- Removable cover over the rotor and tube of a dispensing pump; it comes off by hand several times a shift.
- Datum: rotor axis and the head's flat front face; x right, z up, mm.
- The head's face runs from x −42.5 to 36.5 and up to z 98.
- Dowels Ø6 at (0, 93), standing 3 proud, and (−36, 20), standing 1.8 proud.
- Head magnets Ø8 × 2 at (±15, 27.5) and (±15, 91); the cover carries their partners.
- Two finger grips on M3 screws at (−38.25, 65) and (32.25, 65).
- The rotor, Ø49, ends 1 behind the face; its Ø11 boss stands 1.5 in front.
- Below, a block with a 26.1 radius track surrounds the rotor and stands 3 in front of the face. The track's sides flare out along its tangents, 22° from upright. The block's top is at z 7.6, and it can rise 1.1.
- An inductive sensor at (−34.5, 39) looks for metal 0.2 behind the cover.
- Wiped with 70 % ethanol. 300 a year.

The cover has to locate itself, hold by magnets and hide the rotor. I mill it from 3 mm 6061 and anodise it. Aluminium does not short-circuit the magnets, and the sensor still detects it at 0.2 mm.

Magnet pockets are Ø8.1 × 2.1 deep from the back, which leaves a closed 0.9 mm skin in front. The upper dowel gets a through hole and the lower one a blind hole, both Ø6.1, so the cover drops on with 0.1 mm of play. The grips' M3 threads use the full 3 mm.

A rounded lobe of 24.7 mm radius hangs over the rotor. It stays 1.4 mm inside the track, so when the block rises 1.1 mm there is still 0.3 mm at the bottom. The shoulders beside the lobe sit at z 9 for the same reason. A Ø12 window leaves 0.5 mm round the turning boss. Outer edges are bevelled 0.8 mm.

The model, in FreeCAD:

```python
"""Front plate.

The origin is on the plate's front face, 50 below the rotor axis.
y points toward the head, whose face is at y = 3.
"""

from math import cos, radians, sin, tan
import FreeCAD as App
import Part
from FreeCAD import Vector

WIDTH = 85
HEIGHT = 148
SIDE = WIDTH / 2
PLATE_T = 3
RECESS_X = 36.5  # right end of the head's face
AXIS_Z, SHOULDER_Z = 50, 59
LOBE_R, FLARE = 24.7, 22
WINDOW_D, PLATE_BEVEL = 12, 0.8
POST_INSET = 4.25
POSTS = [(x, 115) for x in (POST_INSET - SIDE, RECESS_X - POST_INSET)]
PIN_D = 6
PINS = [(0, 143, 0), (-36, 70, 1.2)]  # x, z and y of the end
MAGNET_D, MAGNET_T, MAGNETS = 8, 2, [(x, z) for x in (-15, 15) for z in (77.5, 141)]
CORNER_R = 3.2
FORE = Vector(0, -1, 0)
AFT = Vector(0, 1, 0)


def drill(shape, places, d, depth, way=AFT):
    return shape.cut([Part.makeCylinder(d / 2, depth, Vector(*p), way) for p in places])


# A circle round the rotor that flares out along its tangents up to the shoulders
x, z = LOBE_R * cos(radians(FLARE)), AXIS_Z - LOBE_R * sin(radians(FLARE))
wide = x + (SHOULDER_Z - z) * tan(radians(FLARE))
points = [
    (x, z),
    (wide, SHOULDER_Z),
    (RECESS_X - 1.5, SHOULDER_Z),
    (RECESS_X, SHOULDER_Z + 1.5),
    (RECESS_X, HEIGHT - 3.5),
    (RECESS_X - 3.5, HEIGHT),
    (3.5 - SIDE, HEIGHT),
    (-SIDE, HEIGHT - 3.5),
    (-SIDE, SHOULDER_Z + 1.5),
    (1.5 - SIDE, SHOULDER_Z),
    (-wide, SHOULDER_Z),
    (-x, z),
]
sides = Part.makePolygon([Vector(px, 0, pz) for px, pz in points])
lobe = Part.Arc(Vector(-x, 0, z), Vector(0, 0, AXIS_Z - LOBE_R), Vector(x, 0, z)).toShape()
outline = Part.Face(Part.Wire(sides.Edges + [lobe]))
plate = outline.extrude(AFT * PLATE_T)

corners = [
    e for e in plate.Edges
    if abs(abs(e.CenterOfMass.x) - wide) < 1e-3 and abs(e.CenterOfMass.z - SHOULDER_Z) < 1e-3
]
plate = plate.makeFillet(CORNER_R, corners)

plate = drill(plate, [(0, 0, AXIS_Z)], WINDOW_D, PLATE_T)
# The outer and the window's edges of the front face
plate = plate.makeChamfer(PLATE_BEVEL, [e for e in plate.Edges if abs(e.CenterOfMass.y) < 1e-4])

plate = drill(plate, [(x, max(y - 0.3, 0), z) for x, z, y in PINS], PIN_D + 0.1, PLATE_T)
plate = drill(plate, [(x, PLATE_T, z) for x, z in MAGNETS], MAGNET_D + 0.1, MAGNET_T + 0.1, FORE)
plate = drill(plate, [(x, 0, z) for x, z in POSTS], 3, PLATE_T)

result = plate
Part.show(result)
```
